A palm-sized classroom robot rolls on two of these wheels, so 20,000 are needed a year. Measured from the tyre's middle plane, the gearmotor's face is 6 mm inboard, with a bush 4 mm across standing 0.7 mm proud of it. The 3 mm steel shaft ends 4 mm outboard and is flatted to 2.5 mm over its last 8 mm. The rubber tyre is 9 mm wide with a free bore of 35.2 mm and a central groove 0.9 mm deep, 2.2 mm wide at its mouth; it must stay on without glue. Children also push 4.8 mm toy-brick pins into the outer face, off centre. Each wheel carries up to 1 N and sees 0.1 N m if somebody holds it while it is driven.

Two plates can mould this wheel in ABS if they part in the tyre's middle plane, so I put the tyre's bead there: 0.8 mm high and 2 mm wide on a 36 mm rim, which stretches the tyre.

Most walls are 1.1 to 1.7 mm thick. Six thin spokes run to six cored bosses, and two ribs lead from each boss to the rim. Three bosses have 4.9 mm holes for the pins.

The D-shaped bore grips over 5 mm, 0.02 mm under the shaft's size. A ring 1.2 mm wide in its middle narrows to 0.2 mm under and crushes to suit each shaft. The lead-in's floor stops on the end of the flat, which leaves 0.3 mm to the motor's bush.

A held wheel presses the flat's edge to about 3 × 100 / (5 × 1.12²) = 48 N/mm², near ABS's limit. On a desk the tyre slips at about a fifth of that torque, so I accept it.

The model, in FreeCAD:

```python
"""Wheel. Origin: on the axis in the tyre's middle plane, where the mould parts; +z is outward."""

import FreeCAD as App
import Part
from FreeCAD import Vector
from math import radians, sin, sqrt, tan

DRAFT = 0.6
TYRE_W = 9
TRACK = 70
RIM_R, RIM_WALL = 18, 1.7
BEAD_H = 0.8
BEAD_W = 2
HUB_D, HUB_OUT, HUB_IN = 6.4, 5.5, 5
HUB_GRIP, CRUSH_RING, CRUSH_W = 5, 0.2, 1.2  # the bore's straight length, and the ring in it that the shaft crushes
SPOKE_W, SPOKE_COUNT, SPOKE_SPLAY, BOSS_CIRCLE_R = 1.2, 6, 11, 10
BROW_W, BROW_H, RIM_EDGE = 0.9, 0.7, 0.6
BIG_BOSS_D, STUD_HOLE, STUD_SEAT, STUD_SEAT_DEPTH = 7.6, 4.9, 5.8, 0.8  # takes a 4.8 toy-brick pin
SMALL_BOSS_D, SMALL_BOSS_HOLE = 5.4, 3
SHAFT_D = 3
SHAFT_FLAT = 2.5
SHAFT_ROUND = 2
SHAFT_PRESS = 0.02
MOTOR_FACE_X = 29
SIDES = (1, -1)
O, Z = Vector(0, 0, 0), Vector(0, 0, 1)


def d_section(less=0, z=0, grow=0):
    """The N20's 3 mm shaft, flatted to 2.5."""
    r = (SHAFT_D - less) / 2 + grow
    flat = SHAFT_FLAT - (SHAFT_D + less) / 2 + grow
    x = sqrt(r**2 - flat**2)
    left, right = Vector(-x, flat, z), Vector(x, flat, z)
    return Part.Wire([Part.Arc(left, Vector(0, -r, z), right).toShape(), Part.LineSegment(right, left).toShape()])


def turn(point, angle):
    """The point, turned about the wheel's axis."""
    return App.Rotation(Z, angle).multVec(point)


def block(x1, x2, width, height, taper):
    """A bar along x from z = 0 up, with draft on its four sides."""
    ends = []
    for z in (0, height):
        d = z * tan(radians(taper))
        a, b, y = x1 + d, x2 - d, width / 2 - d
        ends.append(Part.makePolygon([Vector(a, -y, z), Vector(b, -y, z), Vector(b, y, z), Vector(a, y, z), Vector(a, -y, z)]))
    return Part.makeLoft(ends, True, True)


def spokes(z, d):
    """Outline of the inner spokes at height z, drawn in by d."""
    step = 360 / SPOKE_COUNT
    blend = HUB_D / 2 - SPOKE_W  # the blends between the spokes make the hub
    reach = SPOKE_W / 2 + blend
    start = reach / tan(radians(step / 2))
    middle = reach / sin(radians(step / 2)) - blend - d
    end, y = BOSS_CIRCLE_R - 1.5 - d, SPOKE_W / 2 - d
    edges = []
    for i in range(SPOKE_COUNT):
        a = i * step
        points = [turn(Vector(px, py, z), a) for px, py in ((start, -y), (end, -y), (end, y), (start, y))]
        edges += [Part.LineSegment(p, q).toShape() for p, q in zip(points, points[1:])]
        edges.append(Part.Arc(points[-1], turn(Vector(middle, 0, z), a + step / 2), turn(Vector(start, -y, z), a + step)).toShape())
    return Part.Wire(edges)


def revolved(points):
    """Solid of revolution from (radius, z) points."""
    profile = [Vector(r, 0, z) for r, z in points]
    return Part.Face(Part.makePolygon(profile + profile[:1])).revolve(O, Z, 360)


half, lean, inner = TYRE_W / 2, tan(radians(DRAFT)), RIM_R - RIM_WALL
angles = [i * 360 / SPOKE_COUNT for i in range(SPOKE_COUNT)]
small = [turn(Vector(BOSS_CIRCLE_R, 0, 0), a) for a in angles[::2]]
big = [turn(Vector(BOSS_CIRCLE_R, 0, 0), a + 180) for a in angles[::2]]

web_h = HUB_OUT + 1
bosses = []
for places, diameter in ((big, BIG_BOSS_D), (small, SMALL_BOSS_D)):
    for p in places:
        bosses.append(Part.makeCone(diameter / 2, diameter / 2 - web_h * lean, web_h, p))
hub = Part.makeLoft([spokes(0, 0), spokes(web_h, web_h * lean)], True, True)
rib = block(BOSS_CIRCLE_R, inner + 0.5, SPOKE_W, web_h, DRAFT)
ribs = [rib.rotated(O, Z, a + s * SPOKE_SPLAY) for s in SIDES for a in angles]

# raised arcs that close each pair of ribs at the rim
brow_h = BROW_H + 0.3
brow_lean = brow_h * tan(radians(5))
brow_out, brow_in = inner + BROW_W + 0.2, inner + 0.1
ring = Part.makeCone(brow_out, brow_out - brow_lean, brow_h, Vector(0, 0, half))
ring = ring.cut(Part.makeCone(brow_in, brow_in + brow_lean, brow_h, Vector(0, 0, half)))
sector = block(0, RIM_R, 2 * inner * sin(radians(SPOKE_SPLAY)) + SPOKE_W + 0.4, brow_h, 5).translated(Vector(0, 0, half))
brows = [ring.common(sector.rotated(O, Z, a)) for a in angles]

upper = hub.fuse(bosses + ribs).removeSplitter()
web = upper.fuse([upper.mirror(O, Z)] + brows).removeSplitter()

# the web's faces
web = web.common(revolved([
    (0, -HUB_IN), (HUB_D / 2 + 0.5, -HUB_IN), (HUB_D / 2 + 1.5, -half), (inner + BROW_W, -half),
    (inner + BROW_W, half), (inner + BROW_W - 0.4, half + BROW_H), (BOSS_CIRCLE_R + 4, HUB_OUT), (0, HUB_OUT),
]))

# rim, with the bead that keeps the tyre
rim = [
    (inner, 0), (inner + half * lean, half), (RIM_R - RIM_EDGE, half), (RIM_R - (half - 1) * lean, half - RIM_EDGE),
    (RIM_R, BEAD_W / 2), (RIM_R + BEAD_H - 0.1, BEAD_W / 2 - 0.3), (RIM_R + BEAD_H, 0),
]
wheel = web.fuse(revolved(rim + [(r, -z) for r, z in rim[-2:0:-1]])).removeSplitter()

bores = []
for places, diameter in ((big, STUD_HOLE), (small, SMALL_BOSS_HOLE)):
    for p in places:
        for s in SIDES:
            bores.append(Part.makeCone(diameter / 2, diameter / 2 + HUB_OUT * lean, HUB_OUT, p, Vector(0, 0, s)))
wheel = wheel.cut(bores)
wheel = wheel.cut([
    Part.makeCone(STUD_SEAT / 2 - 0.05, STUD_SEAT / 2, STUD_SEAT_DEPTH, p + Vector(0, 0, HUB_OUT - STUD_SEAT_DEPTH))
    for p in big
])

crush_grow = CRUSH_W / 2 * (CRUSH_RING - SHAFT_PRESS) / (CRUSH_W + 0.1)
entry_grow = HUB_OUT * tan(radians(2 * DRAFT))
for s in SIDES:
    crush = Part.makeLoft([d_section(CRUSH_RING), d_section(CRUSH_RING, s * CRUSH_W / 2, crush_grow)], True, True)
    grip = Part.Face(d_section(SHAFT_PRESS, s * CRUSH_W / 2)).extrude(Vector(0, 0, s * (HUB_GRIP - CRUSH_W) / 2))
    entry = Part.makeLoft([
        d_section(SHAFT_PRESS, s * HUB_GRIP / 2),
        d_section(SHAFT_PRESS, s * (HUB_GRIP / 2 + HUB_OUT), entry_grow),
    ], True, True)
    for tool in (crush, grip, entry):
        wheel = wheel.cut(tool)

# lead-in; its floor stops on the end of the shaft's flat
wheel = wheel.cut(Part.makeCone(SHAFT_D / 2 + 0.4, SHAFT_D / 2 + 0.1, MOTOR_FACE_X + SHAFT_ROUND - TRACK / 2 + HUB_IN, Vector(0, 0, -HUB_IN)))

result = wheel
Part.show(result)
```
